Glasses and jugs ride on a serving robot's top tray, and the robot brakes at 1.2 m/s². A loose mat must keep them from sliding.
- Tray floor: flat over 423 × 453 mm. The back edge is straight with 46 mm corners; the front is bowed to a 659 mm radius, the sides to 859 mm, and arcs of 159 mm join the sides to the front and to the back corners. A 3 mm fillet rises beyond this edge to a brim 6 mm above the floor.
- Four screw wells, 12 mm across, lie in the floor; the mat hides them.
- Load: up to 10 kg, with hot plates.
- Staff lift the mat out and wash it every day.
- Small spills should stay on it.
- 2,000 a year.

Silicone grips both plastic and glass, stands hot plates and goes through a dishwasher, so the mat needs no glue and can simply lie in the tray.

It follows the floor's outline but is 3 mm smaller all round. That keeps its edge off the fillet, on which it would ride up and curl. A gap of 0.8 mm would be too little: a silicone moulding this wide may come out 0.5% too large, which is 1.1 mm a side, and it grows another 1.2 mm a side when it is 20 °C warmer. Of the 3 mm, 0.7 mm is then left for the tray's own tolerance. At 2.5 mm the mat is heavy enough to lie flat and stays well below the brim. It spans the screw wells without sagging into them.

Grooves every 12 mm run across the tray. They are 0.6 mm deep and 3.2 mm wide at the top, and take a film of liquid away from under a glass, where it would spoil the grip. They leave 1.9 mm of mat beneath. All stop about 10 mm short of the edge, so a plain border holds small spills in.

The sloping groove sides and tapered outer edge let the mat leave its mould easily.

The part in build123d (millimetres):

```python
"""Top pad."""

import math
from build123d import *

HALF_LENGTH, HALF_WIDTH = 275, 267.5
END_R, SIDE_R, CORNER_R = 700, 900, 200
TRAY_W = 480
TRAY_CORNER = 60
TRAY_IN = HALF_WIDTH - TRAY_W / 2
TOP_TRAY_BACK = -203
PAD_T = 2.5
TOP_PAD_IN = 16.7  # 3 mm inside the flat floor, as the mat may come out large and grows when warm
PAD_PITCH = 12
CUT, KEEP = Mode.SUBTRACT, Mode.INTERSECT


def sin(degrees):
    return math.sin(math.radians(degrees))


def cos(degrees):
    return math.cos(math.radians(degrees))


def tan(degrees):
    return math.tan(math.radians(degrees))


def path(rows, closed=True):
    """Lines and arcs through rows (x, y) or (x, y, corner radius)."""
    points, corners = [Vector(r[0], r[1]) for r in rows], []
    for k, (row, p) in enumerate(zip(rows, points)):
        if len(row) < 3:
            corners.append([p])
            continue
        a, b = (points[k - 1] - p).normalized(), (points[(k + 1) % len(rows)] - p).normalized()
        half = a.get_angle(b) / 2
        reach = row[2] / tan(half)
        corners.append([p + a * reach, p + (a + b).normalized() * (row[2] / sin(half) - row[2]), p + b * reach])
    edges = []
    for k, corner in enumerate(corners):
        if len(corner) == 3:
            edges.append(Edge.make_three_point_arc(*corner))
        if closed or k < len(rows) - 1:
            edges.append(Edge.make_line(corner[-1], corners[(k + 1) % len(rows)][0]))
    return edges


def shape(rows):
    """The face inside such a path."""
    area = sum(a[0] * b[1] - b[0] * a[1] for a, b in zip(rows, [*rows[1:], rows[0]]))
    return Face(Wire(path(rows if area > 0 else rows[::-1])))


def both_ways(rows):
    """Rows and their mirror image about x = 0."""
    return [*rows, *((-r[0], *r[1:]) for r in reversed(rows))]


def prism(rows, plane, start, end):
    return Solid.extrude(plane.offset(start) * shape(rows), plane.z_dir * (end - start))


def corner_centre(half_length):
    end, side = Vector(half_length - END_R, 0), Vector(0, HALF_WIDTH - SIDE_R)
    span, way = (side - end).length, (side - end).normalized()
    along = ((END_R - CORNER_R) ** 2 - (SIDE_R - CORNER_R) ** 2 + span**2) / (2 * span)
    return end + way * along + Vector(-way.Y, way.X) * math.sqrt((END_R - CORNER_R) ** 2 - along**2)


def plan(offset=0, nose=0):
    """The robot's outline from above: eight tangent arcs."""
    half = HALF_LENGTH + nose / 2
    c = corner_centre(half)
    a, b = math.degrees(math.asin(c.Y / (END_R - CORNER_R))), math.degrees(math.acos(c.X / (SIDE_R - CORNER_R)))
    arcs = [(half - END_R, 0, END_R, -a, a), (c.X, c.Y, CORNER_R, a, b), (0, HALF_WIDTH - SIDE_R, SIDE_R, b, 180 - b), (-c.X, c.Y, CORNER_R, 180 - b, 180 - a)]
    return Face(Wire([Edge.make_three_point_arc(*((nose / 2 + s * (x + (r + offset) * cos(t)), s * (y + (r + offset) * sin(t))) for t in (t0, (t0 + t1) / 2, t1)))
                      for s in (1, -1) for x, y, r, t0, t1 in arcs]))


def tray_plan(back, front, wider=0):
    with BuildSketch() as outline:
        add(plan(wider - TRAY_IN))
        with Locations(((back + front) / 2, 0)):
            Rectangle(front - back, 2 * TRAY_W, mode=KEEP)
        fillet([v for v in outline.vertices() if min(abs(v.X - back), abs(v.X - front)) < 0.01], TRAY_CORNER)
    return outline.face()


TOP_TRAY = tray_plan(TOP_TRAY_BACK, HALF_LENGTH)


def ring(outline, rows, filled=False):
    """A profile of rows (offset, z, radius) swept round an outline."""
    skin, lids = [], ([], [])
    for edge in outline.edges():
        start, way = edge @ 0, edge % 0
        turn = 1 if start.cross(way).Z > 0 else -1
        out = Vector(way.Y, -way.X) * turn
        across = Plane(start, out, out.cross(Vector(0, 0, 1)))
        for line in path(rows, not filled):
            if edge.geom_type == GeomType.LINE:
                skin.append(Face.extrude(across * line, way * edge.length))
            else:
                skin.append(Face.revolve(across * line, math.degrees(edge.length / edge.radius), Axis(edge.arc_center, (0, 0, turn))))
        for lid, row in zip(lids, (rows[0], rows[-1])):
            points = [edge @ t + (edge % t).cross(Vector(0, 0, turn * row[0])) + Vector(0, 0, row[1]) for t in (0, 0.5, 1)]
            lid.append(Edge.make_line(points[0], points[2]) if edge.geom_type == GeomType.LINE else Edge.make_three_point_arc(*points))
    return Solid(Shell(skin + [Face(Wire(lid)) for lid in lids if filled])).fix()


def drum(outline, rows):
    """The solid inside such a profile, flat at its first and last row."""
    return ring(outline, rows, True)


outline = TOP_TRAY
margin = TOP_PAD_IN

with BuildPart() as grooves:
    with GridLocations(PAD_PITCH, 0, 38, 1):
        add(prism(both_ways([(1, PAD_T - 0.6), (2.2, PAD_T + 0.6)]), Plane.XZ, -250, 250))
    add(drum(outline, [(-margin - 11, 0), (-margin - 10, 5)]), mode=KEEP)
with BuildPart() as mat:
    add(drum(outline, [(-margin, 0), (-margin - 0.5, PAD_T)]))
    add(grooves.part, mode=CUT)

result = mat.part
```
